- Connects a drive shaft to the moulded ABS disc that carries a window cleaning robot's cloth.
- Heights are measured downward from the lower face of the shaft's bearing.
- Shaft: 8 mm, ending at 10.8 mm, with two flats 6 mm apart over its last 10 mm and an M4 thread in its end.
- The bearing's inner ring is 10.6 mm across outside and backed by a collar on the shaft; the outer ring must not be touched. A 13 mm hole through a 2 mm floor leads to it.
- Disc: its plate lies from 5.5 to 7.5 mm; its boss may be 19 mm across, from 3 to 16.5 mm.
- 2.4 N m peak, reversing with every step, without play. 40 N along the axis, either way.
- The disc must run square to the shaft.
- 120,000 a year.

Reversing torque on two small flats would soon wear plastic loose, so the flats get a metal seat and the disc is moulded round it. Zinc die-casts to this shape with no machining.

The seat narrows by 0.55° a side, which the casting core needs, and is still 0.1 mm wider than the shaft at the shaft's end, across the flats and in the bore. An M4 screw through the 2 mm floor pulls the hub up until its nose, 10.6 mm across at its root, meets the bearing's inner ring, metal on metal. That sets the disc square. A gap of 0.3 mm under the shaft's end keeps the hub's floor off it.

A seat that closes on the shaft by its taper alone cannot be relied on together with the nose. It narrows by only 0.019 mm across per millimetre of depth, so a casting 0.03 mm too narrow grips 1.6 mm early and may hold the nose off the ring, and one 0.03 mm too wide leaves play on the flats. So two crush ribs on each flat take up the play. They stand near its edges, 4 mm apart, 0.1 mm high and 0.8 mm wide, narrowing to 0.74. They leave 5.9 to 5.95 mm for the shaft's 6, so a casting 0.03 mm off either way still grips.

The screw is meant to flatten the ribs until the nose lands. Cast zinc yields in compression at about 400 MPa, so the four press with 4 × 0.8 × 3 × 400 = 3,800 N. At a friction of 0.2 that takes 770 N of the 2,000 or so that an M4 screw pulls with. But ribs so low for their width cannot spread freely and may press up to three times as hard. That would take 2,300 N and stop the nose short of the ring. The ribs bear on the shaft's last 3 mm only. Over the seat's whole depth they would grip more than 5 mm early, when an M4 × 8 screw has less than one turn in the thread; now it has 2.3 mm.

At 2.4 N m one rib on each flat takes 2,400 / 4 / (0.74 × 3) = 270 MPa, below the 400. Whether the nose lands every time, and whether the ribs stay tight as the torque reverses, must be tried on the first castings. If the ribs stop the nose, they bear some 2,000 / 0.2 / (4 × 0.8 × 3) = 1,000 MPa and can be made half as wide: at 2.4 N m they then take 2,400 / 4 / (0.34 × 3) = 590 MPa.

Outside, eight fins, 1.6 mm thick and 6 mm long, reach out to 7.8 mm radius and key the plastic. At 2.4 N m they press on it with 2,400 / 6.75 / 101 mm² = 3.5 MPa, which ABS carries easily. They also stop the disc from sliding along the hub.

CAD program (CadQuery, mm):

```python
"""Disc hub. Z runs upward, and the bearing's lower face, from which the brief measures down, is z = 21. The seat clears the shaft, and its crush ribs take up the play while the screw pulls the nose against the bearing's inner ring."""

import math
import cadquery as cq

WALL = 2.0
DRAFT = 1.0
LEAD_IN = 0.4
BASE_Z = 19.0
FLOOR_Z = BASE_Z + WALL
BEARING_BORE = 8.0
SHAFT_Z = 10.2
COLLAR_D = 10.0
FLATS = 6.0
FLATS_L = 10.0
SHAFT_TAP_D = 4.0
BOSS_TOP_Z = 18.0
HUB_R, HUB_Z, HUB_FLOOR, HUB_NOSE_D, HUB_DRAFT = 5.7, 7.9, 2.0, 10.6, 0.55
SEAT_PLAY = 0.1  # at the shaft's end, across the flats and in the bore
CRUSH_X, CRUSH_W, CRUSH_H, CRUSH_L, CRUSH_SLOPE = 2.0, 0.8, 0.1, 3.0, 15.0  # ribs on the flats: place, width, height, reach up the shaft, and slope of their upper ends
FINS, FIN_R, FIN_T, FIN_Z = 8, 7.8, 1.6, (10.0, 16.0)


def lean(height, angle=DRAFT):
    return height * math.tan(math.radians(angle))


def hub_body():
    """The hub's outside: a barrel with fins that key it in the disc, and a nose for the lower bearing's inner ring."""
    low, high = FIN_Z
    barrel = (
        cq.Workplane("XZ")
        .polyline([
            (0, HUB_Z),
            (HUB_R - lean(low - HUB_Z), HUB_Z),
            (HUB_R, low),
            (HUB_R - lean(BOSS_TOP_Z - low), BOSS_TOP_Z),
            (HUB_NOSE_D / 2, BOSS_TOP_Z),
            (HUB_NOSE_D / 2 - lean(FLOOR_Z - BOSS_TOP_Z), FLOOR_Z),
            (0, FLOOR_Z),
        ])
        .close()
        .revolve(360, (0, 0, 0), (0, 1, 0))
    )
    fins = (
        cq.Workplane("XY", origin=(0, 0, low))
        .polarArray((HUB_R - 1 + FIN_R) / 2, 0, 360, FINS)
        .rect(FIN_R - HUB_R + 1, FIN_T)
        .extrude(high - low, taper=DRAFT)
    )
    return barrel.union(fins)


floor, step = HUB_Z + HUB_FLOOR, SHAFT_Z + FLATS_L - 0.3
mouth, across = (size + SEAT_PLAY + 2 * lean(z - SHAFT_Z - LEAD_IN, HUB_DRAFT) for size, z in ((BEARING_BORE, FLOOR_Z), (FLATS, step)))
flat = across / 2 - lean(step - floor, HUB_DRAFT)

# Crush ribs, two on each flat. They narrow upward, so that the core draws, and end in a slope that leads the shaft in.
crest, top = flat - CRUSH_H, SHAFT_Z + CRUSH_L
slim = lean(top - floor, HUB_DRAFT)
crush_ribs = (
    cq.Workplane("XY", origin=(0, 0, floor))
    .rarray(2 * CRUSH_X, 2 * crest + 1, 2, 2)
    .rect(CRUSH_W, 1)
    .extrude(top - floor, taper=HUB_DRAFT)
)
crush_ends = (
    cq.Workplane("XY", origin=(0, 0, top))
    .rarray(2 * CRUSH_X, 2 * crest + 1, 2, 2)
    .rect(CRUSH_W - 2 * slim, 1 - 2 * slim)
    .extrude(LEAD_IN, taper=CRUSH_SLOPE)
)

# The bore, with a 45 degree chamfer at its mouth
chamfer = 0.3
chamfer_depth = chamfer / (1 - lean(1, HUB_DRAFT))
bore = (
    cq.Workplane("XZ")
    .polyline([
        (0, floor),
        (mouth / 2 - lean(FLOOR_Z - floor, HUB_DRAFT), floor),
        (mouth / 2 - lean(chamfer_depth, HUB_DRAFT), FLOOR_Z - chamfer_depth),
        (mouth / 2 + chamfer, FLOOR_Z),
        (0, FLOOR_Z),
    ])
    .close()
    .revolve(360, (0, 0, 0), (0, 1, 0))
)
seat = (
    cq.Workplane("YZ")
    .polyline([
        (-flat, floor),
        (flat, floor),
        (across / 2, step),
        (COLLAR_D / 2, step),
        (COLLAR_D / 2, FLOOR_Z),
        (-COLLAR_D / 2, FLOOR_Z),
        (-COLLAR_D / 2, step),
        (-across / 2, step),
    ])
    .close()
    .extrude(COLLAR_D, both=True)
    .intersect(bore)
    .cut(crush_ribs)
    .cut(crush_ends)
)

screw_hole = cq.Workplane("XY", origin=(0, 0, HUB_Z)).circle((SHAFT_TAP_D + 0.5) / 2).extrude(HUB_FLOOR)

result = hub_body().cut(seat).cut(screw_hole)
```
